Beside a slot in the wall of a heated powder chamber lies a 25 W heater mat, 44 mm wide, 300 mm high and 1.5 mm thick, at about 150 °C. This part covers the mat's back, so that its heat goes into the wall and not into the lift mechanism behind.

All sizes are from the mat's centre. Towards the slot, a seal's clamping strip ends 26 mm away, and the seal must still slide out upward past this part. On the other side a corner boss begins at 30 mm. Below, the mat's moulded lead block starts at 156 mm and stands 7 mm off the wall; above, a plate lies at 164 mm. Behind the mat 40 mm are free. Nothing presses on the part. There are two such mats in each chamber, so 3,000 pieces a year.

Ceramic fibre board stands 150 °C with ease and can be bonded straight to the mat with silicone, so there are no fasteners to carry heat through it. The common grade is a hazard, though: it is refractory ceramic fibre, whose dust can cause cancer when breathed in, and here cooling air passes the bare board. So I choose a board of alkaline earth silicate wool, which stands 150 °C just as well, and whose fibres dissolve much sooner in the lungs. The model below names it, so that nobody orders the common grade by mistake.

I make it 49 × 310 mm, which covers the mat with 2.5 mm over at each side and 5 mm at each end. The edges of the mat are then lagged too. On the slot side that leaves 1.5 mm to the clamping strip, so the seal's way out stays free. Below, the board ends 1 mm above the lead block, and needs no notch for it.

The thickness is 10 mm. With the mat it stands 11.5 mm off the wall, and leaves 30 mm of the free depth for air and cables. A plain rectangle is routed from sheet, under dust extraction, and the same piece fits on either side of the slot.

The model, in OpenSCAD:

```openscad
// Slot wall insulation.
// Material: alkaline earth silicate wool board, not refractory ceramic fibre.

$fn = 96;

CASE_LAGGING = 10;
WALL_MAT_H = 300;
REAR_MAT_W = 44;

width = REAR_MAT_W + 5;
height = WALL_MAT_H + 10;
thickness = CASE_LAGGING;

module mat() {
    translate([-width / 2, -height / 2, 0])
        cube([width, height, thickness]);
}

mat();
```
